What it does: ends the outlet pipe of a diffusion pump, takes the backing hose and holds an oil-catching baffle.

Heights run up from the weld to the pipe.

- Pipe below: 42.4 mm outside, 39.4 mm inside, butt-welded.
- Hose: slips over a 42.4 mm outside diameter, from the top. About 30 mm of length is wanted.
- Baffle: dropped in from above. Its lower discs are 34.5 mm wide and must pass through. Its top disc, 36.7 mm wide and 1 mm thick, must rest with its upper face at 10 mm.
- Above the disc: a bore circlip DIN 472, 37 × 1.5, with groove 39 × 1.6 mm.
- Vacuum inside, with oil vapour.
- 300 a year.

A plain continuation of the pipe would take the hose, but its 39.4 mm bore is wider than the 39 mm circlip groove. The spigot is therefore turned from stainless 304 with a thick waist inside and a straight 42.4 mm outside.

The waist is 35 mm in bore, which lets the 34.5 mm discs through. At 9 mm it steps out to 37 mm, and the top disc rests on that step. The groove starts at 10 mm, level with the disc's upper face, so the ring holds the disc down. Beneath the groove 1.7 mm of wall remains.

A 3 mm land above the groove backs the ring. From there a 4 mm taper opens to the pipe's bore; it guides the disc and closes the ring on its way in. A similar taper below meets the pipe without a ledge. The part is 32 mm long, and its upper rim is broken by 0.5 mm for the hose.

The model, in CadQuery:

```python
"""Foreline spigot. The turned end that takes the backing hose and, inside, the baffle."""

import cadquery as cq

EDGE = 0.5
WALL = 1.5
FORE_D = 42.4
SPIGOT_L = 32
FORE_BORE = FORE_D - 2 * WALL
SPIGOT_BORE, SPIGOT_TAPER, RING_SEAT_D, RING_LAND = 35, 4, 37, 3  # a thick waist inside the spigot carries the baffle
RING_UP, RING_GROOVE_W, RING_GROOVE_D = 10, 1.6, 39  # groove for a circlip DIN 472 37 x 1.5
DISC_T = 1


def spigot_bore():
    """From the weld upward, as (diameter, height): the waist, the top disc's seat, and the lead-in for its ring."""
    seat, land = RING_UP - DISC_T, RING_UP + RING_GROOVE_W + RING_LAND
    return [(FORE_BORE, 0), (SPIGOT_BORE, SPIGOT_TAPER), (SPIGOT_BORE, seat), (RING_SEAT_D, seat),
            (RING_SEAT_D, land), (FORE_BORE, land + SPIGOT_TAPER), (FORE_BORE, SPIGOT_L)]


bore = (
    cq.Workplane("XZ")
    .polyline([(0, 0), *[(d / 2, z) for d, z in spigot_bore()], (0, SPIGOT_L)])
    .close()
    .revolve(360, (0, 0, 0), (0, 1, 0))
)
ring_groove = cq.Workplane("XY", origin=(0, 0, RING_UP)).circle(RING_GROOVE_D / 2).extrude(RING_GROOVE_W)

spigot = (
    cq.Workplane("XY")
    .circle(FORE_D / 2)
    .extrude(SPIGOT_L)
    .faces(">Z")
    .edges()
    .chamfer(EDGE)
    .cut(bore)
    .cut(ring_groove)
)

result = spigot
```
